Inside a robot joint's reducer, this plate closes the carrier: it holds the rear ends of two cranks and runs in the rear row of the main bearing. Heights start at its joint face, z = 0, and rise to the rear; x runs through the cranks.

- Front half: six 20 mm posts on radius 42.5. At 48°, 132°, 228° and 312° they take M10 x 25 screws, at least 15 mm deep; at 90° and 270°, taper pins 10 x 30, 16 mm deep.
- 38 balls of 9.5 on a 130 circle at z = 7.8, 40° contact, no inner ring; 7.2 kN.
- At x = ±36: bearing cups 35 x 10 with their backs at z = 12.75, then a 1.75 shim and a 35 x 1.5 bore circlip; 30 mm washers turn at z = 0 to 1.
- A disc slides on the joint face.
- Centre shaft 25 mm; its 36 mm hub starts at z = 24.5.
- Torque passed to the posts: 500 N m starting, 1,000 in a stop.
- 12,000 a year.

The plate is both a bearing ring and a structural half, so it is forged in 42CrMo4, quenched and tempered, and induction hardened to 56 HRC at the raceway. A casting's pores would break out under the balls. Only 6.7 mm lies between the raceway floor and the cup seats, and a separate inner ring 4 mm thick would leave under 3.

The plate is 22 thick. Screw heads sit on a seat at z = 9.5, which puts 15.5 mm of each screw into its post and sinks the heads 1 mm below the rear floor.

The cup seats are 34.98, a light press fit. The cups have no play, yet can be pushed down to the preload from behind. The circlip groove, 37 across, then keeps them there through the shims.

Reliefs 40 across and 1.5 deep surround the cranks and the centre and give room for grease. The taper pin holes run on one taper into the posts, so the plate returns to the same place on its own carrier.

CAD program (CadQuery, mm):

```python
"""Rear plate. Its joint face, the brief's z = 0, lies at z = 54 here."""

import math
import cadquery as cq

EDGE, SMALL_EDGE = 0.5, 0.3  # chamfers on edges and lead-ins
CORNER_R = 0.8  # in the carrier halves' turned corners
DRILL_POINT = 118
MESH_REAR = 54
CENTRE_BORE_D = 32
CRANK_R = 36
CRANK_SPOTS = [(CRANK_R, 0), (-CRANK_R, 0)]
BALL_D = 9.5
BALL_CIRCLE_R = 65
BALL_SET_IN = 6  # from the outer ring's thick end
CONTACT_ANGLE = 40
RACE_R = 4.94
RACE_SHOULDER_R = 64
SPACER_T = 1.8
REAR_RING_Z = MESH_REAR + SPACER_T
RACE_OFF_R = (RACE_R - BALL_D / 2) * math.cos(math.radians(CONTACT_ANGLE))
RACE_OFF_Z = (RACE_R - BALL_D / 2) * math.sin(math.radians(CONTACT_ANGLE))
RACE_CENTRE_R = BALL_CIRCLE_R + RACE_OFF_R
RACE_FLOOR_R = RACE_CENTRE_R - RACE_R
REAR_RACE_Z = REAR_RING_Z + BALL_SET_IN - RACE_OFF_Z
TAPER_T = 11.75
WASHER_T = 1
SHIM_T = 1.75
REAR_CUP_Z = MESH_REAR + WASHER_T + TAPER_T
BORE_CLIP_T, BORE_CLIP_GROOVE_D, BORE_CLIP_GROOVE_W = 1.5, 37, 1.6
BORE_CLIP_Z = REAR_CUP_Z + SHIM_T
POST_R = 42.5
POST_ANGLE = 42
DOWEL_D = 10
DOWEL_TAPER = 1 / 50
DOWEL_GRIP = 0.02  # on the diameter: the pin is driven 1 past where it first seats
DOWEL_IN_POST, DOWEL_HOLE_L, DOWEL_PILOT_D = 16, 18, 9.7
DOWEL_Z = MESH_REAR - DOWEL_IN_POST
LENGTH = 76
PLATE_D, PLATE_RIM_FRONT, PLATE_RIM_REAR = 132, 68, 71.5
PLATE_BOSS_D = 126
PLATE_RECESS_D, PLATE_RECESS = 110, 1.5
REAR_CUP_SEAT_D = 34.98  # N6: the cups have no play; they are pressed down to the preload, and the shims keep them there
PLATE_RELIEF_D, PLATE_RELIEF = 40, 1.5  # grease room round the cranks and the centre
SCREW_HOLE_D, SCREW_SINK_D, SCREW_SEAT_Z = 11, 17, 63.5
DOWEL_SINK_D, DOWEL_SINK_Z = 12, 68


def polar(r, angle):
    return r * math.cos(math.radians(angle)), r * math.sin(math.radians(angle))


DOWEL_ANGLES = [90, 270]
SCREW_ANGLES = [a + side * POST_ANGLE for a in DOWEL_ANGLES for side in (-1, 1)]
DOWEL_SPOTS = [polar(POST_R, a) for a in DOWEL_ANGLES]
SCREW_SPOTS = [polar(POST_R, a) for a in SCREW_ANGLES]


def chamfered(*corners):
    """The points of a half section from its corners: (r, z), or (r, z, chamfer)."""
    points = []
    for k, (r, z, *edge) in enumerate(corners):
        if not edge:
            points.append((r, z))
            continue
        for r1, z1, *_ in (corners[k - 1], corners[(k + 1) % len(corners)]):
            share = edge[0] / math.hypot(r1 - r, z1 - z)
            points.append((r + (r1 - r) * share, z + (z1 - z) * share))
    return points


def half_section(*corners):
    return cq.Workplane("XZ").polyline(chamfered(*corners)).close()


def circle_at(body, r, z):
    return body.edges("%CIRCLE").sort(lambda edge: abs(edge.radius() - r) + abs(edge.Center().z - z)).val()


def point_length(d):
    return d / 2 / math.tan(math.radians(DRILL_POINT / 2))


def dowel_seat(*heights):
    """Points (r, z) on the one taper that runs through the rear plate into a post."""
    return [((DOWEL_D - DOWEL_GRIP + (z - DOWEL_Z) * DOWEL_TAPER) / 2, z) for z in heights]


def dowel_hole():
    """It is countersunk on both sides of the joint, and counterbored from the rear."""
    end, pilot_r, sink_r = MESH_REAR - DOWEL_HOLE_L, DOWEL_PILOT_D / 2, DOWEL_SINK_D / 2
    return half_section(
        (0, end - point_length(DOWEL_PILOT_D)), (pilot_r, end), *dowel_seat(end, MESH_REAR - SMALL_EDGE), (DOWEL_D / 2 + EDGE, MESH_REAR),
        *dowel_seat(MESH_REAR + SMALL_EDGE, DOWEL_SINK_Z), (sink_r, DOWEL_SINK_Z), (sink_r, LENGTH), (0, LENGTH),
    ).revolve(360, (0, 0, 0), (0, 1, 0))


floor = LENGTH - PLATE_RECESS
plate = half_section(
    (CENTRE_BORE_D / 2, MESH_REAR), (RACE_FLOOR_R, MESH_REAR, EDGE), (RACE_FLOOR_R, REAR_RACE_Z), (RACE_SHOULDER_R, REAR_RACE_Z),
    (RACE_SHOULDER_R, PLATE_RIM_FRONT), (PLATE_D / 2, PLATE_RIM_FRONT, EDGE), (PLATE_D / 2, PLATE_RIM_REAR, EDGE), (PLATE_BOSS_D / 2, PLATE_RIM_REAR),
    (PLATE_BOSS_D / 2, LENGTH, EDGE), (PLATE_RECESS_D / 2 + PLATE_RECESS, LENGTH), (PLATE_RECESS_D / 2, floor), (CENTRE_BORE_D / 2, floor, EDGE),
).revolve(360, (0, 0, 0), (0, 1, 0))
plate = plate.newObject([
    circle_at(plate, RACE_SHOULDER_R, PLATE_RIM_FRONT), circle_at(plate, PLATE_BOSS_D / 2, PLATE_RIM_REAR),
]).fillet(CORNER_R)

race = cq.Solid.makeTorus(RACE_CENTRE_R, RACE_R, cq.Vector(0, 0, REAR_RACE_Z), cq.Vector(0, 0, 1))
relief = (
    cq.Workplane("XY", origin=(0, 0, MESH_REAR))
    .circle(PLATE_RELIEF_D / 2).extrude(PLATE_RELIEF)
    .pushPoints(CRANK_SPOTS).circle(PLATE_RELIEF_D / 2).extrude(PLATE_RELIEF)
)
clip_grooves = (
    cq.Workplane("XY", origin=(0, 0, BORE_CLIP_Z + BORE_CLIP_T))
    .pushPoints(CRANK_SPOTS).circle(BORE_CLIP_GROOVE_D / 2).extrude(-BORE_CLIP_GROOVE_W)
)
plate = plate.cut(cq.Workplane(obj=race)).cut(relief).cut(clip_grooves)

floor_plane = cq.Workplane("XY", origin=(0, 0, floor))
plate = (
    plate.copyWorkplane(floor_plane)
    .pushPoints(CRANK_SPOTS).cskHole(REAR_CUP_SEAT_D, REAR_CUP_SEAT_D + 2 * EDGE, 90)
    .copyWorkplane(floor_plane)
    .pushPoints(SCREW_SPOTS).cboreHole(SCREW_HOLE_D, SCREW_SINK_D, floor - SCREW_SEAT_Z)
)
for x, y in DOWEL_SPOTS:
    plate = plate.cut(dowel_hole().translate((x, y, 0)))

result = plate
```
